This is the front body panel of a driverless pallet truck. It hides the battery and electronics, and comes off for every service. Measure x rearward from the front of the truck's steel skirt, behind its rubber bumper, and z from the floor.

- Below: a steel skirt, its front curved at R3200 and its inner face at x = 6, ends at z = 206. Two ledges behind it, 200 mm either side of the middle, offer slots 6 mm wide with floors at z = 198.
- Above: two posts with M6 threads end at x = 93, 251 mm either side of the middle, at z = 1,212. A console fits inside the top edge, from z = 1,245 in front to 1,285 at the rear.
- Sides: steel panels, inner faces 404 mm off the middle, cover everything behind x = 143 up to z = 1,114.
- Rear: a bulkhead at x = 290.
- A fan at z = 330 reaches forward to x = 21 and needs 2,500 mm² of opening.
- One person removes it, undoing two screws at most.
- 200 a year, in a body colour.

A shell about 800 wide, 1,090 high and 280 deep, at 200 a year, suits vacuum forming: one cheap tool and ABS coloured right through. A hollow tool gives the outside its exact shape.

Forming asks for draft and round corners. The sides open to the rear by 1°, ending 403.5 off the middle, just inside the steel panels. The nose leans back as it rises, and the vertical corners start at R28.

Drawn this deep, the sheet stretches to about twice its area, so it must start about 6 mm thick to leave a wall of 3 mm on average. A 3 mm wall this large would drum, so the front has a field sunk 7 deep, whose bevelled edge stiffens it. It still passes the fan.

The lower edge drops into the ledges' slots, so only the top needs screws. Two 24 mm holes there take glued-in screw cups. Below z = 1,100 the sides stop at x = 160, tucked behind the steel panels.

Three routed slots, 9 high and 98 to 122 long, give the fan 2,900 mm². Two 7 mm holes are drilled in each side near the top.

The model, in build123d:

```python
"""Cover."""

import math
from functools import cache
from build123d import *

HALF_WIDTH = 410
SKIRT_T = 6
INSIDE = HALF_WIDTH - SKIRT_T
SHELL = 3                                       # wall of the formed covers
COVER_Z, COVER_BACK, COVER_HALF, COVER_DRAFT = (198, 1285), 288, INSIDE - 0.5, 1
COVER_ROWS = [(170, 8, 3190, 28), (500, 9, 3190, 28), (800, 17, 3190, 28), (1080, 34, 3190, 28)]
SHOULDER_ROWS = [(1145, 55, 2400, 65), (1315, 62, 2400, 72)]
COVER_BROW = (90, 1245)                         # the top edge is level up to here, then climbs
COVER_NOTCH = (160, 1100)                       # the sides end here under the side panels
FIELD_DEPTH, FIELD_BEVEL, FIELD_LEAN, FIELD_BLEND = 7, 25, 2.5, 9
VENTS, VENT_W = [(344, 122), (313, 110), (283, 98)], 9
COVER_SCREW = (251, 1212)
CUP_D = 24
COVER_SIDE_HOLES = [(216, 1248), (271, 1260)]
CUT, KEEP = Mode.SUBTRACT, Mode.INTERSECT
RIGHT = (0, 1, 0)
STANDING = (Align.CENTER, Align.CENTER, Align.MIN)


def sin(a):
    return math.sin(math.radians(a))


def cos(a):
    return math.cos(math.radians(a))


def tan(a):
    return math.tan(math.radians(a))


def pm(v):
    return -v, v


def symmetric_v(half):
    """An outline from its half at positive v."""
    return half + [(p[0], -p[1], *p[2:]) for p in reversed(half)]


def outline(points):
    """A polygon; a third number rounds that corner."""
    corners, edges = [], []
    for before, (u, v, *radius), after in zip(points[-1:] + points[:-1], points, points[1:] + points[:1]):
        p = Vector(u, v)
        if radius:
            a, b = (Vector(before[:2]) - p).normalized(), (Vector(after[:2]) - p).normalized()
            half, r = a.get_angle(b) / 2, radius[0]
            corners.append((p + a * (r / tan(half)), p + (a + b).normalized() * (r / sin(half) - r), p + b * (r / tan(half))))
        else:
            corners.append((p,))
    for corner, following in zip(corners, corners[1:] + corners[:1]):
        if len(corner) == 3:
            edges.append(Edge.make_three_point_arc(*corner))
        if (following[0] - corner[-1]).length > 1e-6:
            edges.append(Edge.make_line(corner[-1], following[0]))
    with BuildSketch() as sketch:
        add(Face(Wire(edges)))
    return sketch.sketch


def station(axis, span):
    """The plane at which a feature along that axis starts: x has (y, z), y has (x, z), z has (x, y)."""
    return {"x": Plane.YZ.offset(min(span)), "y": Plane.XZ.offset(-max(span)), "z": Plane.XY.offset(min(span))}[axis]


def prism(axis, sketch, span, mode=Mode.ADD):
    plane = station(axis, span)
    extrude(plane * sketch, amount=max(span) - min(span), dir=plane.z_dir, mode=mode)


def rounds(axis, d, spots, span, mode=Mode.ADD):
    with Locations(*[station(axis, span).location * Pos(*spot) for spot in spots]):
        Cylinder(d / 2, max(span) - min(span), align=STANDING, mode=mode)


def holes(axis, d, spots, span):
    rounds(axis, d, spots, span, CUT)


def slot(length, w, u=0, v=0, angle=0):
    with BuildSketch() as sketch:
        with Locations((u, v)):
            SlotOverall(length, w, rotation=angle)
    return sketch.sketch


def creases(part, least, most, hollow):
    """The edges at which faces meet at so many degrees, as a valley or as a ridge."""
    sides = {}
    for face in part.faces():
        for edge in face.edges():
            sides.setdefault(edge, []).append(face.normal_at(edge @ 0.5))
    return [edge for edge, (a, *b) in sides.items() if b and least < a.get_angle(b[0]) < most and part.is_inside(edge @ 0.5 + (a - b[0]).normalized() * 0.5) == hollow]


def plan(nose, crown_r, corner_r, inset):
    """The cover from above: a crowned nose, round corners, and sides that open to the rear by their draft."""
    rear = COVER_BACK + 14
    half = lambda x: COVER_HALF - inset - (COVER_BACK - x) * tan(COVER_DRAFT)
    with BuildSketch() as sketch:
        with Locations((nose + crown_r, 0)):
            Circle(crown_r - inset)
        add(outline(symmetric_v([(rear, half(rear)), (-20, half(-20))])), mode=KEEP)
        fillet(sketch.vertices().group_by(Axis.X)[0], corner_r - inset)
    return sketch.sketch


def cover_loft(rows, inset, ruled=False):
    with BuildPart() as body:
        loft([Pos(0, 0, z) * plan(*row, inset).face() for z, *row in rows], ruled=ruled)
    return body.part


@cache
def cover_form(inset):
    """The cover as a solid, so far under its outer face, and longer than it is trimmed."""
    crease = lambda row: (row[0] - 0.2 * inset, *row[1:])
    low, high = COVER_ROWS[:-1] + [crease(COVER_ROWS[-1])], [crease(SHOULDER_ROWS[0]), SHOULDER_ROWS[1]]
    floor = [(z, nose + FIELD_DEPTH, *r) for z, nose, *r in COVER_ROWS + [(1220, 46, *COVER_ROWS[-1][2:])]]
    mouth = Plane((11 + inset / cos(FIELD_BEVEL), 0, 403), x_dir=RIGHT, z_dir=(cos(FIELD_LEAN), 0, -sin(FIELD_LEAN)))
    shield = outline([(0, -14, 720), (186, 22, 44), (224, 400, 3000), (246, 790, 40), (-246, 790, 40), (-224, 400, 3000), (-186, 22, 44)])
    with BuildPart() as field:
        loft([mouth.offset(depth) * Face(shield.wire().offset_2d(-depth / tan(FIELD_BEVEL))) for depth in (-20, 14)], ruled=True)
        add(cover_loft(floor, inset), mode=CUT)
    with BuildPart() as form:
        add(cover_loft(low, inset))
        add(cover_loft(low[-1:] + high, inset, True))
        add(field.part, mode=CUT)
        fillet(creases(form.part, 25, 40, True), FIELD_BLEND + inset)
        fillet([edge for edge in creases(form.part, 25, 40, False) if (edge @ 0.5).Z < COVER_ROWS[-1][0]], FIELD_BLEND + SHELL - inset)
    return form.part


NOTCH_R = 12


def cover_side():
    """The trimmed edge, seen from the side."""
    return outline([(0, COVER_Z[0]), (COVER_NOTCH[0], COVER_Z[0]), (*COVER_NOTCH, NOTCH_R), (COVER_BACK, COVER_NOTCH[1]),
                    (COVER_BACK, COVER_Z[1]), COVER_BROW, (0, COVER_BROW[1])])


@cache
def make_cover():
    with BuildPart() as cover:
        add(cover_form(0))
        add(cover_form(SHELL), mode=CUT)
        prism("y", cover_side(), pm(HALF_WIDTH), KEEP)
        for z, length in VENTS:
            prism("x", slot(length, VENT_W, 0, z), (0, 30), CUT)
        holes("x", CUP_D, [(y, COVER_SCREW[1]) for y in pm(COVER_SCREW[0])], (50, 90))
        holes("y", 7, COVER_SIDE_HOLES, pm(HALF_WIDTH))
    return cover.part


result = make_cover()
```
